A coil of 8 mm copper tube, wound left-handed to 84 mm mean diameter with 11 turns at 15 mm pitch, lies with its axis level, 75.5 mm above the earthed floor of an RF matching box, and is bolted only at its two ends. Between these ends the tube crosses its lowest line ten times, and all ten crossings need an insulating support that keeps their height and spacing, at up to about 6 kV peak and 13.56 MHz and at an estimated 110 °C. A bar 15 mm wide inside the coil, with M4 threads at its middle and 60 mm to either side, is drawn down by three PEEK screws, M4 x 50, from under the floor to clamp the turns, and the coil is lowered in from above; 200 boxes are built a year, with one support each.

Solid insulation under a hot coil must neither soften nor heat up in the field. PTFE has very low RF loss and stands well over 110 °C. The comb is sawn from bar to 150 x 30 x 33 mm, and its seats are cut with a ball-nosed mill, so it needs no mould.

Ten seats, 15 mm apart, follow the curve of the turns and lean by 3.25° with the helix. Straight seats would touch the tube only at its lowest point. They are 3.5 mm deep, just under half the tube, so the coil drops in from above. At a width of 30 mm each seat is still 1 mm deep at the comb's sides.

The lowest point of the tube stays 29.5 mm above the floor, so 6 kV gives only 0.2 kV/mm.

Three 4.2 mm holes for the clamping screws pass midway between seats, which leaves 1.4 mm of PTFE on each side. The screws must never be changed for metal ones: these would be earthed by the floor and pass 1.5 mm from the tube, a gap that 6 kV can strike across.

The part in build123d (millimetres):

```python
"""Coil comb. Stands on the floor and cradles every turn."""

import math
from build123d import *

PANEL_H = 150
PANEL_T = 4
MID = PANEL_H / 2
T = 2  # packing under the coil's bolted ends
WALL_H = 140
FLOOR_Z = MID - WALL_H / 2
POST_H = 30
POST_Z = FLOOR_Z + POST_H
TUBE = 8
TUBE_WALL = 1.5
LUG_Z = POST_Z + T + TUBE_WALL
COIL_D, COIL_TURNS, COIL_PITCH = 84, 11, 15
COIL_Z = LUG_Z + COIL_D / 2
SEAT_SKEW = math.degrees(math.atan(COIL_PITCH / (math.pi * COIL_D)))
COMB_L = (COIL_TURNS - 1) * COIL_PITCH
COMB_W = 30
COMB_H = 33
COMB_HOLE = 4.2
UP = Rot()
RIGHT = Rot(90, 90, 0)
ON_BASE = (Align.CENTER, Align.CENTER, Align.MIN)
COMB_HOLES = GridLocations(4 * COIL_PITCH, 0, 3, 1).local_locations


def holes(at, places, d, depth=PANEL_T):
    """Holes at places of the product, in the piece that stands at `at`."""
    with Locations(*[at.inverse() * p for p in places]):
        Hole(d / 2, depth)


with BuildPart() as comb:
    Box(COMB_L, COMB_W, COMB_H, align=ON_BASE)
    with GridLocations(COIL_PITCH, 0, COIL_TURNS - 1, 1), Locations(Pos(0, 0, COIL_Z - FLOOR_Z) * Rot(0, 0, SEAT_SKEW) * RIGHT):
        Torus(COIL_D / 2, TUBE / 2, mode=Mode.SUBTRACT)
    holes(UP, COMB_HOLES, COMB_HOLE, COMB_H)

result = comb.part
```
